Rear end of a servo motor and floor of its controller box. Datum: motor axis and housing's rear face, z = 0, forward positive, y up.

- Housing: 75 square; bore 66 with 1 mm O-ring; four M4 threads on a 53 square, outside the O-ring, so their screws have bonded sealing washers, 7 across, under the heads in the box.
- Rear bearing 6002 (outside 32): z = 12.5 to 21.5, 78 N, with 1.5 behind it for a wave washer.
- Encoder board: face at z = 3, M2.5 screws at x = ±12.
- Logic board: face at z = -3.6, M2.5 at 37 by 22.
- Power board: on equal standoffs behind the logic board's 1.6 thickness, and at (±23.5, 40.5) and (-23.5, 76).
- Phase plug: passes a 15 x 6.5 slot.
- Sockets: one M12 x 1, two M16 x 0.75, facing forward above the motor; M4 earth screw, 2.5 light guide.
- Lid: 75 x 140, M3 at x = ±31.5, y = -32, 15.2, 96.5; 1 mm gasket, squeezed a fifth.
- IP65. 3,000 a year.

One piece has to be bearing shield, socket plate and board carrier. With this many posts and levels, die casting in A380 is the way to make it at 3,000 a year. Walls are about 3 mm, with draft toward the open rear.

A spigot of 65.92 mm, 4 mm long, centres it in the housing. In front of that a cup reaches 10 mm into the motor, so the encoder board sits recessed close to the shaft's end. The bearing's hub stands on the cup's 3 mm web; its seat starts at z = 11 and leaves the 1.5 mm for the washer.

The three outer posts end at z = -5.2, one board thickness behind the logic board's posts. All seven standoffs then finish in one plane and the power board lies flat.

Above the motor the plate steps 5 mm forward, and thickened pads give the sockets 5 mm of thread. Six lands, 0.8 mm high, stop the lid on the gasket. One flank has a 4 mm blind hole.

CAD program (CadQuery, mm):

```python
"""Controller base. The part's z = 0 is the housing's rear face.

C_BASE_Z, C_BEARINGS and C_ENCODER_Z count from the motor's front face, 121 mm further forward.
"""

import math
import cadquery as cq

PITCH = {2.5: 0.45, 3: 0.5, 4: 0.7, 12: 1, 16: 0.75}
CLEAR = {2.5: 2.7, 3: 3.4, 4: 4.5}
DRILL_POINT, MOUTH = 140, 0.3
CENTRE = [(0, 0)]


class Holes:
    """Like holes that go into a face. depth is that of the thread or the full diameter."""

    def __init__(self, face, at, d, depth, kind="drilled", through=False):
        self.face = face
        self.at = at
        self.d = d
        self.depth = depth
        self.kind = kind
        self.through = through

    @property
    def core(self):
        return self.d - PITCH[self.d] if self.kind == "tapped" else self.d

    @property
    def drilled_depth(self):
        return self.depth + (2 * PITCH[self.d] if self.kind == "tapped" and not self.through else 0)


def corners_of(width, height):
    return [(sx * width / 2, sy * height / 2) for sx, sy in ((1, 1), (-1, 1), (-1, -1), (1, -1))]


def front(z):
    return cq.Plane((0, 0, z), (1, 0, 0), (0, 0, 1))


def back(z):
    """A face that looks toward -z; its x is the piece's -x."""
    return cq.Plane((0, 0, z), (-1, 0, 0), (0, 0, -1))


def from_behind(points):
    return [(-x, y) for x, y in points]


DRAFT, CORE_DRAFT, STOCK = 1, 2, 0.5
WIDE_SLIP = 0.08
GASKET_GAP = 0.8
WAVE_GAP = 1.5
BOARD_T = 1.6
ENCODER_SCREWS = [(12, 0), (-12, 0)]
ENCODER_GAP = 5
STACK_SCREWS = corners_of(37, 22)
LOGIC_DROP = BOARD_T + ENCODER_GAP
POST_D = 5.5
LEAD_SLOT = (15, 6.5)
C_SIDE = 75
C_FLANGE_L = 10
C_HOUSING_L = 111
C_BASE_L = 11
C_BASE_Z = -C_FLANGE_L - C_HOUSING_L
C_CROWN, C_SHOULDER = 37.3, (27, 36)  # the housing's sides are slightly crowned
C_MOTOR_OUTSIDE = 66
C_SPIGOT_L = 4
C_BEARINGS, C_ENCODER_Z = (-14, -108.5), -118
C_TIES = corners_of(53, 53)
BOX_H, BOX_CORNER, BOX_WALL, PLATE_Z, BASE_FLOOR = 140, 6, 3, 5, 3.5
BOX_Y = (BOX_H - C_SIDE) / 2
CUP_D, CUP_ROOM_D, CUP_L, C_LEAD_AT = 64.5, 59, 10, (0, -24)
C_REAR_BORE = [(17, CUP_L - BOX_WALL), (17, C_BEARINGS[1] - C_BASE_Z - WAVE_GAP), (32, C_BEARINGS[1] - C_BASE_Z - WAVE_GAP), (32, 21), (33, 21.5)]
LID_SCREWS, LID_BOSS_D = [(x, y) for x in (-31.5, 31.5) for y in (-32, 15.2, 96.5)], 6.8
LID_LAND, LID_LANDS = (1, 12), [(x, y) for x in (-36.9, 36.9) for y in (-25, 11, 90)]
BUS_AT, SIGNAL_AT, POWER_AT, EARTH_AT, LIGHT_AT = (0, 88), (-20, 65.5), (19, 51), (26, 94.5), (24, 77)
SOCKET_THREAD_L = 5
C_BOARD_POSTS = [(-23.5, 76), (-23.5, 40.5), (23.5, 40.5)]
BASE_FRONT_HOLES = [Holes(front(PLATE_Z), [SIGNAL_AT, POWER_AT], 16, SOCKET_THREAD_L, "tapped", True),
                    Holes(front(PLATE_Z), [BUS_AT], 12, SOCKET_THREAD_L, "tapped", True),
                    Holes(front(PLATE_Z), [EARTH_AT], 4, 5, "tapped"),
                    Holes(front(PLATE_Z), [LIGHT_AT], 2.5, BOX_WALL, through=True)]
BASE_FLANK_HOLE = Holes(cq.Plane((-C_SIDE / 2, 15, -3.5), (0, 0, 1), (-1, 0, 0)), CENTRE, 4, 2.5)
BASE_REAR_HOLES = [Holes(back(-BASE_FLOOR), C_TIES, CLEAR[4], BASE_FLOOR, through=True),
                   Holes(back(-C_BASE_L), LID_SCREWS, 3, 7, "tapped"),
                   Holes(back(C_ENCODER_Z - C_BASE_Z), ENCODER_SCREWS, 2.5, 5.2, "tapped"),
                   Holes(back(C_ENCODER_Z - LOGIC_DROP - C_BASE_Z), STACK_SCREWS, 2.5, 5.5, "tapped"),
                   Holes(back(C_ENCODER_Z - LOGIC_DROP - BOARD_T - C_BASE_Z), from_behind(C_BOARD_POSTS), 2.5, 6.8, "tapped")]


def turned(rows):
    """A solid turned about z from (diameter, z) rows."""
    return (
        cq.Workplane("XZ")
        .polyline([(d / 2, z) for d, z in rows])
        .close()
        .revolve(360, (0, 0, 0), (0, 1, 0))
    )


def placed(solid, points, plane):
    """Copies of a solid at points of a plane."""
    shape = solid.val()
    return cq.Workplane(plane).pushPoints(points).eachpoint(lambda loc: shape.moved(loc), True)


def drill(piece, *patterns):
    """Cuts patterns of holes from the piece."""
    for h in patterns:
        rows = [(h.d, 0)] if h.kind == "drilled" else [(h.d + 2 * MOUTH, 0), (h.d, -MOUTH)]
        rows += [(h.d, -h.depth)]
        if h.drilled_depth > h.depth:
            rows += [(h.core, -h.depth), (h.core, -h.drilled_depth)]
        point = 0 if h.through else h.core / 2 / math.tan(math.radians(DRILL_POINT / 2))
        hole = turned([(0, 0), *rows, (0, -h.drilled_depth - point)])
        piece = piece.cut(placed(hole, h.at, h.face))
    return piece


def cones(points, d, tip, root):
    """Drafted round bosses or cores: d across at z = tip, growing toward z = root."""
    wide = d + 2 * abs(root - tip) * math.tan(math.radians(CORE_DRAFT))
    return placed(turned([(0, tip), (d, tip), (wide, root), (0, root)]), points, front(0))


def block(size, corner, tip, root, at=(0, 0), draft=CORE_DRAFT):
    """A drafted block or pocket with round corners: size at z = tip, growing toward z = root (shrinking, if draft is negative)."""
    grow = abs(root - tip) * math.tan(math.radians(draft))
    start, end = [
        cq.Sketch().rect(size[0] + 2 * more, size[1] + 2 * more).vertices().fillet(corner + more)
        for more in (0, grow)
    ]
    return (
        cq.Workplane("XY", origin=(at[0], at[1], tip))
        .placeSketch(start, end.moved(cq.Location(cq.Vector(0, 0, root - tip))))
        .loft(ruled=True)
    )


def housing_relief(*ends):
    """Where the raised socket plate keeps clear of the motor housing; each end is its z and clearance."""
    wires = []
    for z, more in ends:
        x, y = C_SHOULDER[0] + more / 2, C_SHOULDER[1] + more
        outline = (
            cq.Workplane("XY", origin=(0, 0, z))
            .moveTo(C_SIDE, -C_SIDE)
            .lineTo(C_SIDE, y + 0.9)
            .lineTo(x + 10.4, y + 0.9)
            .radiusArc((x + 5, y - 2.5), BOX_CORNER)
            .spline([(x, y)], tangents=[(-1, 0), (-1, 0.1)], includeCurrent=True)
            .threePointArc((0, C_CROWN + more), (-x, y))
            .spline([(-x - 5, y - 2.5)], tangents=[(-1, -0.1), (-1, 0)], includeCurrent=True)
            .radiusArc((-x - 10.4, y + 0.9), BOX_CORNER)
            .lineTo(-C_SIDE, y + 0.9)
            .lineTo(-C_SIDE, -C_SIDE)
            .close()
        )
        wires.append(outline.val())
    return cq.Workplane(obj=cq.Solid.makeLoft(wires, True))


def lid_bosses(tip, root):
    """The screw bosses, which are tied to the walls."""
    bosses = cq.Workplane("XY")
    for x, y in LID_SCREWS:
        out = 0 if abs(y - BOX_Y) < BOX_H / 4 else math.copysign(3, y - BOX_Y)
        bosses.add(block((LID_BOSS_D + 6, LID_BOSS_D + 2 * abs(out)), 3.3, tip, root, (x + math.copysign(3, x), y + out), 1.5))
    return bosses


def cast_controller_base():
    encoder, inside = C_ENCODER_Z - C_BASE_Z, PLATE_Z - BOX_WALL
    room = (
        block((C_SIDE - 2 * BOX_WALL, BOX_H - 2 * BOX_WALL), 3, -C_BASE_L, inside, (0, BOX_Y), draft=-1.5)
        .cut(housing_relief((-BASE_FLOOR, 3.4), (PLATE_Z, 3.8)))
        .union(cones(CENTRE, CUP_ROOM_D - 1, CUP_L - BOX_WALL, -BASE_FLOOR - 1))
        .cut(lid_bosses(-C_BASE_L, inside))
        .cut(cones([SIGNAL_AT, POWER_AT], 21, PLATE_Z - SOCKET_THREAD_L, inside))
        .cut(cones([BUS_AT], 17, PLATE_Z - SOCKET_THREAD_L, inside))
        .cut(block((9, 11), 3, -3, inside, (EARTH_AT[0] + 0.5, EARTH_AT[1] + 2)))
        .cut(cones(ENCODER_SCREWS, POST_D, encoder, CUP_L))
        .cut(cones(STACK_SCREWS, POST_D, encoder - LOGIC_DROP, CUP_L))
        .cut(cones(C_BOARD_POSTS, POST_D, encoder - LOGIC_DROP - BOARD_T, inside))
    )
    piece = (
        block((C_SIDE, BOX_H), BOX_CORNER, -C_BASE_L, PLATE_Z, (0, BOX_Y), draft=-DRAFT)
        .faces(">Z").edges().fillet(0.8)
        .cut(housing_relief((0, 0.5), (PLATE_Z + 1, 0.8)))
        .union(cones(CENTRE, C_MOTOR_OUTSIDE + 2 * STOCK, C_SPIGOT_L, 0))
        .union(cones(CENTRE, CUP_D - 0.5, CUP_L, C_SPIGOT_L))
        .union(cones(CENTRE, 38, C_REAR_BORE[-1][1], CUP_L))
    )
    for land in LID_LANDS:
        piece = piece.union(block(LID_LAND, 0.3, -C_BASE_L - GASKET_GAP, -C_BASE_L, land, draft=4))
    return (
        piece
        .cut(cones(CENTRE, 32 - 3 * STOCK, C_REAR_BORE[1][1] + STOCK, C_REAR_BORE[-1][1] + 1))
        .cut(room)
    )


d = C_MOTOR_OUTSIDE - WIDE_SLIP
piece = (
    cast_controller_base()
    .cut(turned([(d, 0), (d + 4, 0), (d + 4, C_SPIGOT_L), (d, C_SPIGOT_L)]))
    .cut(turned([(0, C_REAR_BORE[0][1]), *C_REAR_BORE, (0, C_REAR_BORE[-1][1])]))
)
piece = drill(piece, *BASE_FRONT_HOLES, *BASE_REAR_HOLES, BASE_FLANK_HOLE)

# the slot for the phase leads through the web
lead_slot = (
    cq.Workplane("XY", origin=(C_LEAD_AT[0], C_LEAD_AT[1], CUP_L - BOX_WALL))
    .slot2D(*LEAD_SLOT)
    .extrude(BOX_WALL)
)

result = piece.cut(lead_slot)
```
